- Closes the rear of a servo motor's frame, holds the rear bearing and carries the encoder.
- Datum: the frame's end face; plus is into the motor.
- Frame: 90 mm square outside, its corners cut to 106 mm diameter; 83 mm bore; four M4 threads, 11 mm deep, at (-26, 39.7) mm and every 90°.
- Bearing: 32 mm outside, from +5 to +15 mm. It must slide. Behind it go a wave washer, 1.6 mm when pressed, and a 0.5 mm shim of 22 mm bore.
- Encoder: seats at -6.5 mm, 85 mm square, covering the M4 positions. Spigot 74 mm, 2.5 mm long, with a 1.5 mm O-ring at its root; four M3 screws at (30.5, 37.5) mm and every 90°.
- A 2 mm dowel at (-19, -40) mm is held here.
- A coupling piece of 10.5 mm diameter turns on the axis from -6.75 to +3.25 mm; keep it within 0.5 mm of centre during assembly.
- Beyond +7.9 mm, stay inside 43 mm diameter.
- Loads: 181 N radial, 50 N axial.
- Both joints IP67; 12,000 a year.

Two round seats on one side and a register on the other have to share an axis. I die-cast the bracket in A380 and turn both sides.

The bearing hub is 38.5 mm outside and reaches to +15.5 mm, which leaves 3.25 mm round the 32 mm bore and passes the 43 mm limit. Its floor lies at +2.9 mm, so 2.1 mm remains behind the bearing, just what washer and shim fill.

A bore of 11.5 mm through the web guides the coupling piece with 0.5 mm all round.

The encoder covers the M4 screws, so their 4 mm heads sink into counterbores 4.2 mm deep. That leaves 2.3 mm of metal under each head.

The front spigot, 82.97 mm and 5 mm long, carries its O-ring in a groove. At the back the 74 mm register widens to 78 mm at its mouth, 1.15 mm deep, as room for the encoder's O-ring. Six low ribs back the web.

The model, in CadQuery:

```python
"""Rear bracket."""

import math
import cadquery as cq

FLANGE = 90
FRONT_T = 10
FRAME_L = 73
REAR_T = 6.5
FRAME_Z = -FRONT_T
REAR_Z = FRAME_Z - FRAME_L
BODY_CORNER_D = 106
DRAFT, CORE_DRAFT, CAST_R, ROOT_R = 1.5, 3, 1, 0.6
STOCK, PARTING_STOCK = 0.5, 0.8  # machining stock; the gate is turned off with that of the parting face
WEB_T, RIB_T = 3.5, 2.5
LEAD_IN, SPIGOT_PLAY = 0.5, 0.03
REAR_SPIGOT_D = 83
SPIGOT_L = 5
SPIGOT_WALL = 3.5
ENCODER_SPIGOT_D, ENCODER_SPIGOT_L = 74, 2.5
GLAND_DEPTH = 1.15
GLAND_W = 2
GLAND_AT = 1.2
DOWEL_AT = (-19, -40)
DOWEL_D = 2
CLEAR = {3: 3.4, 4: 4.5}
BRACKET_SCREW_AT = (-26, 39.7)
COUNTERBORE_D = 8
COUNTERBORE_DEPTH = 4.2
BASE_SCREW_AT = (30.5, 37.5)
REAR_BEARING = (12, 32, 10, 18.4)
REAR_BEARING_Z = -68
WAVE_H = 1.6
SHIM_BORE = 22
SHIM_T = 0.5
REAR_FLOOR = REAR_BEARING_Z - REAR_BEARING[2] - WAVE_H - SHIM_T - REAR_Z
REAR_HUB_D, REAR_HUB_H = 38.5, 15.5
GUIDE_D = 11.5


def lean(height, angle=DRAFT):
    """What a drafted wall leans in over its height."""
    return height * math.tan(math.radians(angle))


def pinwheel(point):
    x, y = point
    return [(x, y), (-y, x), (-x, -y), (y, -x)]


def profile(points, rounded, radius):
    """A polygon; the corners whose numbers are listed get the radius."""
    sketch = cq.Sketch().polygon([*points, points[0]])
    for k in rounded:
        sketch = sketch.reset().vertices(cq.NearestToPointSelector((*points[k], 0))).fillet(radius)
    return sketch.reset()


def half_section(points, rounded=()):
    """The half section through (diameter, z) points; the corners whose numbers are listed get the casting radius."""
    return cq.Workplane("XZ").placeSketch(profile([(d / 2, z) for d, z in points], rounded, CAST_R))


def turned_off(contour):
    """The half section of what an outside cut takes: all that lies beyond the contour."""
    (d0, z0), (_, z1) = contour[0], contour[-1]
    free = z0 + math.copysign(2, z0 - z1)
    return half_section([(d0, free), *contour, (2 * FLANGE, z1), (2 * FLANGE, free)])


def bored_out(contour):
    """The half section of what a boring cut takes: all that lies within the contour."""
    return half_section([(0, contour[0][1]), *contour, (0, contour[-1][1])])


def spigot_contour(d, root, way, length=SPIGOT_L):
    """A spigot that stands on the face at z = root and points up (way 1) or down (-1), from its rim to that face."""
    tip, size = root + way * length, d - SPIGOT_PLAY
    return [(d - 2 * SPIGOT_WALL - 2, tip), (size - 2 * LEAD_IN, tip), (size, tip - way * LEAD_IN), (size, root), (BODY_CORNER_D + 4, root)]


def gland(d, root, way):
    """The O-ring groove in such a spigot: its diameter and its two flanks."""
    return d - 2 * GLAND_DEPTH, root + way * GLAND_AT, root + way * (GLAND_AT + GLAND_W)


def groove_section(d, z0, z1, to):
    return half_section([(d, z0), (to, z0), (to, z1), (d, z1)])


def register_contour(face, way):
    """The bore that takes an encoder spigot, with the O-ring's room at its mouth; way: into the piece."""
    d, room, floor = ENCODER_SPIGOT_D, ENCODER_SPIGOT_D + 2 * GLAND_W, face + way * GLAND_DEPTH
    depth = face + way * (ENCODER_SPIGOT_L + 1)
    return [(room, face), (room, floor), (d + 0.6, floor), (d, floor + way * 0.3), (d, depth), (d - 4, depth)]


def ribs(d0, d1, z, height):
    """Six radial ribs between two diameters, with draft and a radius at the root; they rise from z, or hang from it if height is negative."""
    way, half = math.copysign(1, height), RIB_T / 2
    side = [(half + 2 * ROOT_R, -way * STOCK), (half + 2 * ROOT_R, 0), (half, 0), (half - lean(abs(height), CORE_DRAFT), height)]
    section = profile([*side, *[(-y, h) for y, h in side[::-1]]], (2, 5), ROOT_R)
    rib = cq.Workplane("YZ", origin=(d0 / 2, 0, z)).placeSketch(section).extrude((d1 - d0) / 2)
    return [rib.rotate((0, 0, 0), (0, 0, 1), 60 * k) for k in range(6)]


REAR_SPIGOT_CUT = spigot_contour(REAR_SPIGOT_D, 0, 1)
REAR_GLAND = gland(REAR_SPIGOT_D, 0, 1)
REAR_SEAT_CUT = [(REAR_HUB_D + 2, REAR_HUB_H), (REAR_BEARING[1] + 2 * LEAD_IN, REAR_HUB_H), (REAR_BEARING[1], REAR_HUB_H - LEAD_IN), (REAR_BEARING[1], REAR_FLOOR), (SHIM_BORE - 1, REAR_FLOOR)]
REAR_REGISTER_CUT = register_contour(-REAR_T, 1)
REAR_WEB_Z = REAR_FLOOR - WEB_T
REAR_GUIDE_CUT = [(GUIDE_D + 2 * LEAD_IN, REAR_WEB_Z), (GUIDE_D, REAR_WEB_Z + LEAD_IN), (GUIDE_D, REAR_FLOOR)]
CAST_GUIDE_D = GUIDE_D - 2 * STOCK


def rear_bracket_casting():
    back, top, tip = -REAR_T - STOCK, REAR_HUB_H + STOCK, SPIGOT_L + STOCK
    spigot, rim, register, seat = REAR_SPIGOT_D + 2 * STOCK, REAR_SPIGOT_D - 2 * SPIGOT_WALL, ENCODER_SPIGOT_D - 2 * STOCK, REAR_BEARING[1] - STOCK
    grow, parting = lean(PARTING_STOCK), (0, 0, PARTING_STOCK)
    # a square whose corners are cut by a circle
    corners = cq.Workplane("XY", origin=parting).circle(BODY_CORNER_D / 2 + grow).extrude(back - PARTING_STOCK, taper=DRAFT)
    casting = (
        cq.Workplane("XY", origin=parting)
        .rect(FLANGE + 2 * grow, FLANGE + 2 * grow)
        .extrude(back - PARTING_STOCK, taper=DRAFT)
        .intersect(corners)
        .cut(cq.Workplane("XY").circle(rim / 2 + 1).extrude(2 * REAR_T, both=True))
    )
    casting = casting.union(half_section([
        (seat, top), (REAR_HUB_D, top), (REAR_HUB_D + 1.2, REAR_FLOOR), (rim - 0.2, REAR_FLOOR), (rim, tip), (spigot, tip), (spigot + 0.3, PARTING_STOCK),
        (spigot + 3, PARTING_STOCK), (spigot, back), (register, back), (register - 0.7, REAR_WEB_Z), (CAST_GUIDE_D + 0.4, REAR_WEB_Z), (CAST_GUIDE_D, REAR_FLOOR - STOCK),
        (SHIM_BORE - 0.3, REAR_FLOOR - STOCK), (SHIM_BORE, REAR_FLOOR + STOCK), (seat - 1, REAR_FLOOR + STOCK)], rounded=(2, 3, 6, 10, 15)).revolve(360, (0, 0, 0), (0, 1, 0)))
    # ribs behind the web
    for rib in ribs(SHIM_BORE + 4, register + 2, REAR_WEB_Z, -2):
        casting = casting.union(rib)
    return casting


bracket = rear_bracket_casting()
for section in (turned_off(REAR_SPIGOT_CUT), groove_section(*REAR_GLAND, FLANGE), bored_out([(REAR_HUB_D + 2, REAR_HUB_H + 1), *REAR_SEAT_CUT]),
                groove_section(0, -REAR_T, -REAR_T - 1, 2 * FLANGE), bored_out(REAR_REGISTER_CUT), bored_out(REAR_GUIDE_CUT)):
    bracket = bracket.cut(section.revolve(360, (0, 0, 0), (0, 1, 0)))
bracket = bracket.cut(
    cq.Workplane("XY", origin=(0, 0, -REAR_T)).pushPoints(pinwheel(BRACKET_SCREW_AT)).circle(COUNTERBORE_D / 2).extrude(COUNTERBORE_DEPTH)
)
for points, d in ((pinwheel(BRACKET_SCREW_AT), CLEAR[4]), (pinwheel(BASE_SCREW_AT), 3), ([DOWEL_AT], DOWEL_D)):
    bracket = bracket.cut(cq.Workplane("XY").pushPoints(points).circle(d / 2).extrude(2 * REAR_T, both=True))

result = bracket
```
